When the handle on a dry cabinet's door is turned 90°, this part must swing behind the door jamb and pull the door onto its gasket. Open, it points down and lets the door pass.

It sits on the handle's spindle, on a square of 8 × 8 mm that is 3.8 mm long, under a washer and an M6 bolt. When the door is shut, the square's sides are upright and level, and its shoulder lies 37 mm behind the door's outer face. The jamb's rear edge is at that same depth. It is an upright sheet edge 1.2 mm thick, 26 mm to the left of the spindle's axis, seen from the front. The cabinet's side wall is 46.8 mm from the axis, and shelves begin 72 mm behind the door's face.

The gasket must be squeezed by 1.5 mm. I estimate 110 N for the whole door, still to be tested. With the hinges taking their share, 56 N reaches the jamb (110 × 292 / 570). People will also tug at locked doors. Plan on 1,500 a year.

Drawing the door in takes a ramp, and holding it there takes a flat. Both come from one plate, laser cut with its tip folded up by 15°, then zinc plated.

The ramp is 13 mm long and rises 13 × sin 15° = 3.4 mm, so it catches the jamb even with the gasket unsqueezed and 1.5 mm to go. At the end of the turn the jamb's edge lies on the flat, where the gasket's push cannot turn the cam back.

The square hole is set at 45° to the ramp, which therefore faces the jamb squarely at half turn. Shut, the tip reaches about 43 mm from the axis, 17 mm past the jamb's edge. Open, it clears that edge by about 4 mm.

The plate is 4 mm thick, just over the square's 3.8 mm, so the washer clamps it. Beside the 8.2 mm hole, 11.6 mm of width remains. There 56 N gives 56 × 26.6 / 31 = 48 MPa. In S355, that section holds about 400 N before it yields.

The part in CadQuery (millimetres):

```python
"""Cam, drawn at half turn: X points to the jamb, Y up, Z into the cabinet; the origin is on the spindle's axis, at its shoulder."""

import math

import cadquery as cq

CAM_T = 4
CAM_SQUARE = 8
CAM_TURN = 45

arm = (
    cq.Workplane("XY")
    .polyline([(19, -5), (0, 14), (-14, 0), (11, -25), (19, -25)])
    .close()
    .extrude(CAM_T)
    .edges("<X or >Y")
    .fillet(8)
)
square = (
    cq.Workplane("XY")
    .box(CAM_SQUARE + 0.2, CAM_SQUARE + 0.2, 4 * CAM_T)
    .rotate((0, 0, 0), (0, 0, 1), -CAM_TURN)
)

# Section of the folded sheet; the inside radius of the bend is one thickness
knee = (23, 0)
bend = math.radians(15)
inner = (knee[0] - CAM_T * math.tan(bend / 2), CAM_T)
tip = (knee[0] + 13 * math.cos(bend), 13 * math.sin(bend))
tip_top = (tip[0] - CAM_T * math.sin(bend), tip[1] + CAM_T * math.cos(bend))

bar = (
    cq.Workplane("XZ", origin=(0, -15, 0))
    .polyline([(19, 0), knee, tip, tip_top, inner, (19, CAM_T)])
    .close()
    .extrude(10, both=True)
    .edges(cq.selectors.NearestToPointSelector((inner[0], -15, inner[1])))
    .fillet(CAM_T)
    .edges(cq.selectors.NearestToPointSelector((knee[0], -15, knee[1])))
    .fillet(2 * CAM_T)
)

result = arm.cut(square).union(bar)
```
